A belt's idler wheel must be carried in a sliding holder that tensions the belt. Put the datum on the wheel's upright axis at mid-height, with x toward the drive. The wheel is 17 mm across its flanges and 12.4 mm long, and the belt's back wraps round it at 8.5 mm radius, leaving toward +x.

The wheel turns on a 4 mm axle held in two bushes, 5.52 mm outside and 3.7 mm long. They are pressed in, end flush outside and must be what the wheel's bearings run against. The holder slides along x between guides 20.2 mm apart in height and 19 mm in width. The housing's end wall is 22 mm behind the axis, and an M5 bolt comes through it on the centre line. Belt pull is 160 N, or 288 N with the motor stalled. 3,000 a year.

Seen from the side this is a plain fork, so it is extruded in 6063 with that outline and sawn into 18.6 mm slices. What remains is to ream both arms in line and tap the back.

The fork is 20 mm high, with 0.1 mm above and below in its guides. The 13.4 mm gap gives the wheel 0.5 mm at each end. Each bush stands 0.4 mm proud of its 3.3 mm arm, so the bearings meet brass and keep 0.1 mm of float. The 5.5 mm holes hold the bushes with 0.02 mm of interference.

The throat lies 10 mm behind the axis, 1.5 mm clear of the belt. Behind it is 9.5 mm of solid metal for the M5 thread. The back ends at 19.5 mm, which leaves 2.5 mm of take-up before the housing's wall.

Belt pull runs along the arms. Beside the hole each has 13.1 x 3.3 = 43 mm², so a stall gives 144 / 43 = 3.3 MPa.

The part in FreeCAD (millimetres):

```python
"""Pulley holder."""

import FreeCAD as App
import Part
from FreeCAD import Vector

LEAD_IN = 0.3
FORK_H, FORK_GAP, FORK_W, FORK_NOSE, FORK_THROAT, FORK_BACK = 20, 13.4, 18.6, 6, 10, 19.5
SPACER_HOLE = 5.5
X = Vector(1, 0, 0)
Z = Vector(0, 0, 1)


def holes(shape, points, way, d, depth, lead_in=0):
    """Cuts holes from the points along the way, with a chamfered mouth."""
    for point in points:
        shape = shape.cut(Part.makeCylinder(d / 2, depth, point, way))
        if lead_in:
            shape = shape.cut(Part.makeCone(d / 2 + lead_in, d / 2, lead_in, point, way))
    return shape


def fork_section():
    top, gap = FORK_H / 2, FORK_GAP / 2
    corners = [(-FORK_BACK, -top), (FORK_NOSE, -top), (FORK_NOSE, -gap), (-FORK_THROAT, -gap),
               (-FORK_THROAT, gap), (FORK_NOSE, gap), (FORK_NOSE, top), (-FORK_BACK, top)]
    points = [Vector(u, -FORK_W / 2, v) for u, v in corners]
    return Part.Face(Part.makePolygon(points + points[:1]))


fork = fork_section().extrude(Vector(0, FORK_W, 0))

# Round the corners of the section: the edges that run across the width
back = [e for e in fork.Edges
        if e.BoundBox.YLength > FORK_W / 2 and e.CenterOfMass.x < -FORK_BACK + 0.01]
fork = fork.makeFillet(1, back)
front = [e for e in fork.Edges
         if e.BoundBox.YLength > FORK_W / 2 and e.CenterOfMass.x > -FORK_THROAT - 0.01]
fork = fork.makeFillet(0.8, front)

for side in (-1, 1):
    fork = holes(fork, [Vector(0, 0, side * FORK_H / 2)], Z * -side, SPACER_HOLE, FORK_H / 2, LEAD_IN)
fork = holes(fork, [Vector(-FORK_BACK, 0, 0)], X, 5, FORK_BACK - FORK_THROAT, LEAD_IN)

result = fork.removeSplitter()
Part.show(result)
```
